In a robotic mower the blade motor sits in an upright aluminium cup, 69 mm across, that slides up and down to set the cutting height. This part guides the cup inside the body. 4,000 a year.

Origin on the cup's axis, level with the four screw bosses; up and forward positive, in mm:
- Bosses at (±34, ±30), for 3.5 × 13 tapping screws.
- Below lies a ring of 73.3 bore, its top at −8.5 and its floor at −13.5. It holds a greased O-ring of 2.5 cord, which must be kept in from above.
- A collar in the body guides the cup below −13.5.
- The cup's smooth length is 78.5. Its underside moves from −69.5 to −19.5.
- In front the cup has an ear 16 wide, whose underside comes down to 9. A 5 mm cable leaves at the rear, as low as 12.5.
- A screw's washers in front come within 41 of the axis.
- Side load up to 95 N. Dry inside, hand-set a few times a year.

The cup must slide without tilting or seizing, and nobody will grease this part. Acetal runs dry against aluminium, so the guide is a plain acetal sleeve.

It reaches from −10 to 26. At the lowest setting the cup's smooth length ends at 9, so ear and cable would hit a closed sleeve. Two slots from the top let them sink in, 16.6 mm wide in front and 12 mm at the rear, each widening upward.

A moulded bore has draft and would hold the cup at one end only. It's therefore bored parallel afterwards to 69.2 mm, 0.2 mm of play, with 0.6 mm chamfers as lead-in. Walls are about 3 mm, which keeps the outside near 38 mm in radius, clear of the washers in front.

The lower end is a short spigot of 72.9 mm that enters the 73.3 mm ring. It centres the guide and shuts in the O-ring, leaving it 3.5 mm of height. Four ears 3 mm thick rest on the bosses and pass the side load to the screws.

The model, in CadQuery:

```python
"""Cup guide.

The program's origin lies on the lawn under the mower's rear axle, and forward is -y; the brief's origin is at (0, -134, 107).
"""

import math
import cadquery as cq

DRAFT = math.tan(math.radians(1))  # on the slots
SLIGHT = math.tan(math.radians(0.6))  # on the sleeve's outside
MID_CLEAR = 3.9
BLADE_AHEAD = 134
CUT_LOW = 20
CUP_OVER_BLADE = 17.5
CUP_D = 69
EAR_Z = 78.5
EAR_W = 16
NOTCH_W = 10
LEAD_OFFSET = 49
RING_SEAT = 73.3
RING_Z = 98.5
GUIDE_PLAY, GUIDE_WALL, GUIDE_LEAD, GUIDE_EAR_Z, GUIDE_TOP_Z, GUIDE_SCREW = 0.2, 3, 0.6, 107, 133, (34, 30)
LEAD_AHEAD = BLADE_AHEAD + LEAD_OFFSET
GUIDE_Z = RING_Z - 1.5
EAR_LOW_Z = CUT_LOW + CUP_OVER_BLADE + EAR_Z


def guide_slots():
    """The slots into which the cup's ear and the motor's cable sink at the low cutting heights."""
    slots = cq.Workplane("XY")
    z0, z1 = EAR_LOW_Z - 1, GUIDE_TOP_Z + 1
    spread = 2 * (z1 - z0) * DRAFT
    for width, rear, front in ((EAR_W + 0.6, LEAD_AHEAD - 22, LEAD_AHEAD), (NOTCH_W + 2, BLADE_AHEAD - 42, BLADE_AHEAD - 30)):
        slot = (
            cq.Workplane("XY", origin=(0, -(rear + front) / 2, z0))
            .rect(width, front - rear)
            .workplane(offset=z1 - z0)
            .rect(width + spread, front - rear + spread)
            .loft(ruled=True)
        )
        slots = slots.add(slot)
    return slots


bore = CUP_D + GUIDE_PLAY
outer, seat = bore / 2 + GUIDE_WALL, (RING_SEAT - 0.4) / 2

guide = (
    cq.Workplane("XZ", origin=(0, -BLADE_AHEAD, 0))
    .polyline([
        (0, GUIDE_Z),
        (seat - 0.4, GUIDE_Z),
        (seat, GUIDE_Z + 0.4),
        (seat, RING_Z),
        (outer, RING_Z),
        (outer + (GUIDE_EAR_Z - RING_Z) * SLIGHT, GUIDE_EAR_Z),
        (outer + (GUIDE_TOP_Z - GUIDE_EAR_Z) * SLIGHT, GUIDE_EAR_Z),
        (outer, GUIDE_TOP_Z),
        (0, GUIDE_TOP_Z),
    ])
    .close()
    .revolve(360, (0, 0, 0), (0, 1, 0))
)

reach, turn = math.hypot(*GUIDE_SCREW), math.degrees(math.atan2(GUIDE_SCREW[1], GUIDE_SCREW[0]))
ear_plane = cq.Workplane("XY", origin=(0, -BLADE_AHEAD, GUIDE_EAR_Z))
ear = (
    ear_plane
    .polyline([(bore / 2, -6), (reach + 4.5, -4.5), (reach + 4.5, 4.5), (bore / 2, 6)])
    .close()
    .extrude(GUIDE_WALL)
    .edges("|Z and >X")
    .fillet(4)
    .cut(ear_plane.center(reach, 0).circle(MID_CLEAR / 2).extrude(GUIDE_WALL))
)
for angle in (turn, 180 - turn, 180 + turn, -turn):
    guide = guide.union(ear.rotate((0, -BLADE_AHEAD, 0), (0, -BLADE_AHEAD, 1), angle))

guide = (
    guide
    .cut(cq.Workplane("XY", origin=(0, -BLADE_AHEAD, GUIDE_Z)).circle(bore / 2).extrude(GUIDE_TOP_Z - GUIDE_Z))
    .faces("<Z or >Z")
    .edges(cq.selectors.RadiusNthSelector(0))
    .chamfer(GUIDE_LEAD)
)
for slot in guide_slots().vals():
    guide = guide.cut(cq.Workplane(obj=slot))

result = guide
```
